- Ring gear through which an electric starter cranks a 246 cc two-stroke engine.
- The starter's pinion has 12 teeth, module 1.5, and a 20° pressure angle. Its axis is 88.5 mm from the crank's.
- The gear lies flat on the flywheel, round a 34 mm boss, over three M6 threads on a 28 mm radius.
- The starter gives 350 W and meshes only while cranking. Its pinion slides in endways, from the flywheel's side.
- Afterwards the gear turns with the crank at 6,350 rpm, on an aircraft where every gram counts.
- 200 a year.

The centre distance settles the teeth: 2 × 88.5 / 1.5 = 118 in all, so 106 here. That gears the starter down 8.8 to 1.

A flat disc is enough, since the pinion, once in mesh, loads it only in its own plane. It is laser-cut from 6 mm 42CrMo4 with its holes, then hobbed. The steel is tough enough for a pinion that is thrown into mesh, and the short duty doesn't call for case-hardening.

Teeth that end square would give no lead-in to the pinion, which could strike them end on and burr them. So both flanks of each tooth have a 0.3 mm × 45° chamfer at the end toward the flywheel, cut after hobbing. That leaves over 0.4 mm of the 1.1 mm wide tip; much larger chamfers would meet in a knife edge. The chamfers stop 0.2 mm above the root, just past the pinion's reach. The screw holes would let the gear go on either way round, so it must be fitted with its chamfers toward the flywheel.

The 34.2 mm bore centres the gear on the boss, and three 6.6 mm holes take the screws.

Nine 26 mm holes on a 56 mm radius remove 9 × 531 × 6 mm³ of steel, or 225 g. They leave 12 mm webs between them and about 8.6 mm of rim under the tooth roots, so the teeth stay supported all round.

The part in CadQuery (millimetres):

```python
"""Starter gear."""

import math
import cadquery as cq


def polar(radius, degrees):
    return radius * math.cos(math.radians(degrees)), radius * math.sin(math.radians(degrees))


def ring(radius, count, first=0):
    return [polar(radius, first + 360 * k / count) for k in range(count)]


CLEAR = {3: 3.4, 4: 4.5, 5: 5.5, 6: 6.6, 8: 9, 10: 10.5}
BACKLASH = 0.12
RING_MODULE = 1.5
RING_TEETH = 106
FLYWHEEL_SCREWS = ring(28, 3)
TOOTH_CHAMFER = 0.3  # at z = 0, the flywheel's side, where the pinion slides in


def half_tooth(module, teeth, radius, backlash):
    """Half the angle, in radians, of a 20 degree involute tooth at that radius."""
    pitch, pressure = module * teeth / 2, math.radians(20)
    local = math.acos(min(pitch * math.cos(pressure) / radius, 1))
    return (math.pi * module / 2 - backlash) / (2 * pitch) + math.tan(pressure) - pressure - math.tan(local) + local


def spur(module, teeth):
    pitch = module * teeth / 2
    root, tip = pitch - 1.25 * module, pitch + module
    flank = [(r, math.degrees(half_tooth(module, teeth, r, BACKLASH))) for r in (root, (root + tip) / 2, tip)]
    outline = cq.Workplane("XY")
    for k in range(teeth):
        turn = 360 * k / teeth
        rise, fall = [polar(r, turn - a) for r, a in flank], [polar(r, turn + a) for r, a in flank[::-1]]
        outline = outline.lineTo(*rise[0]) if k else outline.moveTo(*rise[0])
        outline = (
            outline.threePointArc(rise[1], rise[2])
            .threePointArc(polar(tip, turn), fall[0])
            .threePointArc(fall[1], fall[2])
        )
    return outline.close()


def lead_in(module, teeth, size):
    """Chamfers both flanks of each tooth at its end on z = 0, from the tip to just past the pinion's reach."""
    pitch, ends = module * teeth / 2, []
    for z in (-0.1, 2 * size):
        slack = BACKLASH + 2 * (size - z) / math.cos(math.radians(20))  # sets each flank back by size - z
        flank = [
            (r, 180 / teeth - math.degrees(half_tooth(module, teeth, r, slack)))
            for r in (pitch - 1.1 * module, pitch, pitch + module + 0.1)
        ]
        gap = [(r, -a) for r, a in flank[::-1]] + flank
        points = [cq.Vector(*polar(r, 180 / teeth + a), z) for r, a in gap]
        ends.append(cq.Wire.makePolygon(points, close=True))
    cutter = cq.Solid.makeLoft(ends, True)
    return cq.Compound.makeCompound(
        [cutter.rotate(cq.Vector(0, 0, 0), cq.Vector(0, 0, 1), 360 * k / teeth) for k in range(teeth)]
    )


result = (
    spur(RING_MODULE, RING_TEETH)
    .extrude(6)
    .cut(lead_in(RING_MODULE, RING_TEETH, TOOTH_CHAMFER))
    .pushPoints([(0, 0)])
    .circle(34.2 / 2)
    .cutBlind(6)
    .pushPoints(ring(56, 9))
    .circle(26 / 2)
    .cutBlind(6)
    .pushPoints(FLYWHEEL_SCREWS)
    .circle(CLEAR[6] / 2)
    .cutBlind(6)
)
```
